One side of a bunk's vertical ladder, which also holds the free ends of two guardrails. 2,000 a year.

Datum: lower end, level with the lower side rail's underside. Depth is measured forward from the rails' outer faces, which are in one plane.
- Side rails, 22 mm thick: one 7 x 60 connector screw each, from inside, at heights 56 and 886.
- Guardrails, 26 mm thick: 4 x 60 screws from inside at 1,032, 1,062, 1,172 and 1,202. The upper rail's top is at 1,222.
- Three treads join on the right: 22 mm thick, depth 4 to 62, edges rounded to 8 mm, centred on heights 98, 354 and 610. They may enter the stile by 6 mm. Each takes a 7 mm screw from the left, at depth 47.

Loads: 1,000 N on a tread; 500 N outward at height 1,187. Children climb past its top.

Above the upper side rail this stile is a cantilever. 500 N, 301 mm above the screw, makes 150 Nm. Set on edge, a pine board of 66 x 22 mm still has about 12,900 mm³ at the screw's pilot, so 12 MPa. Laid flat it would be far weaker. The screw's hold there needs a load test.

The 66 mm depth also covers the treads' front edges by 4 mm. The treads sit in housings, 6 mm deep and 22.5 high, whose floors take the weight. These are routed in from the back edge, and their 8 mm corners match the treads.

The board ends level with the guardrail, at 1,222 mm, and its top falls 18 mm to the front in an arc, which opens the corner beside the entry to about 120°. Rounding only the edges along the two sides would leave that corner sharp where children climb past, and the lower end too. So all twelve edges of the board have a 3 mm radius, those across the top and round the lower end included. Pilots in the back edge are 5 mm for the rail screws and 2.6 mm for the guard screws, each a millimetre deeper than its screw.

The model, in OpenSCAD:

```openscad
/*
Long stile.

The solid's z = 0 is its lower end. Its y = 0 is the middle of the 66 mm depth,
with the back edge, against the rails, at y = 33.
SIDE_Z, GUARD_Z, GUARD_TOP, TREAD_Z and the like are heights above the floor;
STILE_Z, the lower end's own height, is taken off them.
*/

$fn = 96;
eps = 0.01;

BED_PITCH = 830;
THICK = 22;
EDGE = 3;
GUARD_T = 26;  // flush outside with the side rails
SIDE_H = 112;
SIDE_Z = 342;
GUARD_H = 70;
GUARD_GAP = 70;
GUARD_Z = [for (n = [1, 2]) SIDE_Z + BED_PITCH + (SIDE_H - GUARD_H) / 2 + n * (GUARD_H + GUARD_GAP)];
GUARD_TOP = GUARD_Z[1] + GUARD_H / 2;
STILE_W = 66;
TREAD_T = 22;
TREAD_W = 58;
TREAD_EDGE = 8;
HOUSING_DEPTH = 6;
HOUSING_PLAY = 0.5;
HOUSING_H = TREAD_T + HOUSING_PLAY;
STILE_Z = SIDE_Z - SIDE_H / 2;
STILE_DROP = 18;
TREAD_Z = [for (n = [0:2]) 384 + n * 256];
TREAD_FIX = 14;  // the screw lies before the tread's middle
LADDER_FIX_Z = [SIDE_Z, SIDE_Z + BED_PITCH];
GUARD_FIX = [-15, 15];
GUARD_FIX_Z = [for (z = GUARD_Z, fix = GUARD_FIX) z + fix];
SHORT_SCREW = 60;
CLEAR_D = 8;
PILOT_D = 5;
WOOD_PILOT = 2.6;
STILE_SCREW = 60;
SPARE = 1;
SHORT_PILOT = SHORT_SCREW - THICK + SPARE;
STILE_PILOT = STILE_SCREW - GUARD_T + SPARE;

// The stile's top falls in an arc to the front, level at the back.
height = GUARD_TOP - STILE_Z;
head_r = (pow(STILE_W, 2) + pow(STILE_DROP, 2)) / (2 * STILE_DROP);

// the arc on which the centres of the top's rounding lie
round_r = head_r - EDGE;
round_y = STILE_W / 2 - EDGE;
back_a = asin(EDGE / round_r);
front_a = asin((STILE_W - EDGE) / round_r);

// Slot as long as the stile is thick, with round ends.
module edge_section() {
    hull()
        for (s = [-1, 1])
            translate([0, s * (THICK / 2 - EDGE)])
                circle(r = EDGE, $fn = 96);
}

// Round-ended rod across the thickness, for one corner of the outline.
module corner(y, z) {
    translate([0, y, z])
        rotate([0, 90, 0])
            rotate_extrude()
                intersection() {
                    edge_section();
                    translate([0, -THICK / 2])
                        square([EDGE, THICK]);
                }
}

module head() {
    translate([0, STILE_W / 2, height - head_r])
        rotate([90, 0, 90])
            rotate([0, 0, 90 + back_a])
                rotate_extrude(angle = front_a - back_a, $fn = 384)
                    translate([round_r, 0])
                        edge_section();
}

// rounded across the top and round the lower end too
module stile() {
    hull() {
        corner(-round_y, EDGE);
        corner(round_y, EDGE);
        corner(round_y, height - head_r + round_r * cos(back_a));
        corner(-round_y, height - head_r + round_r * cos(front_a));
        head();
    }
}

// housings, open at the back
housing_w = STILE_W + TREAD_EDGE;

module housings() {
    for (z = TREAD_Z)
        translate([
            THICK / 2 - HOUSING_DEPTH,
            (housing_w - TREAD_W) / 2,
            z - STILE_Z + (HOUSING_H - TREAD_T) / 2
        ])
            rotate([90, 0, 90])
                linear_extrude(HOUSING_DEPTH + eps)
                    offset(r = TREAD_EDGE)
                        square([housing_w - 2 * TREAD_EDGE, HOUSING_H - 2 * TREAD_EDGE], center = true);
}

// Holes that enter the back edge at these heights above the floor.
module back_bores(heights, d, depth) {
    for (z = heights)
        translate([0, STILE_W / 2 + eps, z - STILE_Z])
            rotate([90, 0, 0])
                cylinder(d = d, h = depth + eps);
}

difference() {
    stile();
    housings();
    for (z = TREAD_Z)
        translate([-THICK / 2 - eps, -TREAD_FIX, z - STILE_Z])
            rotate([0, 90, 0])
                cylinder(d = CLEAR_D, h = THICK + 2 * eps);
    back_bores(LADDER_FIX_Z, PILOT_D, SHORT_PILOT);
    back_bores(GUARD_FIX_Z, WOOD_PILOT, STILE_PILOT);
}
```
